About 5.5 kg of switchgear for a 480 V grinder is to be assembled on a bench and then put into its cabinet as one unit, 60 times a year. In mm rearward from the cabinet's top front edge and up from the floor, the carrier is screwed to M6 bosses on a welded wall at x = 160 and 540, y = 252 and 688, and enters straight through a door frame open from x = 52 to 575 and y = 60 to 730. It holds three rails (M5 at x = 152 and 412, y = 280, 420 and 578), a 2.3 kg transformer (M5 at 479 ± 32, 578 ± 40), a circuit board (M3 at 490 ± 55, 420 ± 35), wiring ducts (M4 at x = 181.5 and 501.5, y = 343, 497 and 660; also at x = 119.5, y = 363 and 640) and an earth screw M5 at (119.5, 262), and the rails are earthed through it.

Everything is screwed on from the front, and nobody can hold a nut behind the plate once it is in the cabinet. So the plate itself carries the threads, and that sets its thickness: 5 mm of S235 gives an M5 screw six turns, where 2 mm would give two and a half.

- **Outline:** 465 x 460 mm, from x = 90 to 555 and y = 240 to 700. It passes the door frame with at least 20 mm to spare on every side, so the loaded plate goes straight in.
- **Fixing holes:** four of 7.5 mm for M6. The extra play takes up the error of bosses on a welded wall.
- **Tapped holes:** eleven M5, eight M4 and four M3.
- **Finish:** zinc, since paint would insulate the rails and the earth screw from the plate.

It is laser cut, then drilled and tapped. The corners have a radius of 5 mm.

The model, in CadQuery:

```python
"""Mounting plate."""

import cadquery as cq

SIDES = (-1, 1)

ISOLATOR_Y, ISOLATOR_Z = 204, 578
GEAR_PLATE_THICK = 5
GEAR_PLATE_X, GEAR_PLATE_Y = (90, 555), (240, 700)
GEAR_PLATE_SCREWS = [(x, y) for x in (160, 540) for y in (252, 688)]
RAIL_X = 282
RAIL_ROWS = (ISOLATOR_Z, 420, 280)
RAIL_SCREWS = [(RAIL_X + s * 130, y) for y in RAIL_ROWS for s in SIDES]
TRANSFORMER = (479, RAIL_ROWS[0])
TRANSFORMER_SCREWS = [(TRANSFORMER[0] + s * 32, TRANSFORMER[1] + t * 40) for s in SIDES for t in SIDES]
RECTIFIER = (490, RAIL_ROWS[1])
RECTIFIER_HOLES = [(RECTIFIER[0] + s * 55, RECTIFIER[1] + t * 35) for s in SIDES for t in SIDES]
DUCT_PITCH = 25
DUCT_ROWS = (660, 497, 343)
DUCT_SLOT_X = [ISOLATOR_Y + DUCT_PITCH * k for k in range(-2, 14)]
DUCT_X = (DUCT_SLOT_X[0] - DUCT_PITCH / 2, DUCT_SLOT_X[-1] + DUCT_PITCH / 2)
TRUNK_WIDE, TRUNK_Y = 40, (DUCT_ROWS[2] - 20, DUCT_ROWS[0] + 20)
TRUNK_X = DUCT_X[0] - TRUNK_WIDE / 2 - 2
DUCT_INSET = 40
DUCT_SCREWS = [(x, y) for y in DUCT_ROWS for x in (DUCT_X[0] + DUCT_INSET, DUCT_X[1] - DUCT_INSET)]
TRUNK_SCREWS = [(TRUNK_X, y) for y in (TRUNK_Y[0] + DUCT_INSET, TRUNK_Y[1] - DUCT_INSET)]
EARTH_SCREW = (TRUNK_X, 262)


plate = (
    cq.Workplane("XY")
    .moveTo(sum(GEAR_PLATE_X) / 2, sum(GEAR_PLATE_Y) / 2)
    .rect(GEAR_PLATE_X[1] - GEAR_PLATE_X[0], GEAR_PLATE_Y[1] - GEAR_PLATE_Y[0])
    .extrude(-GEAR_PLATE_THICK)
    .edges("|Z")
    .fillet(5)
)
plate = plate.pushPoints(GEAR_PLATE_SCREWS).hole(7.5)
plate = plate.pushPoints(RECTIFIER_HOLES).hole(3)
plate = plate.pushPoints([*RAIL_SCREWS, *TRANSFORMER_SCREWS, EARTH_SCREW]).hole(5)
plate = plate.pushPoints([*DUCT_SCREWS, *TRUNK_SCREWS]).hole(4)

result = plate
```
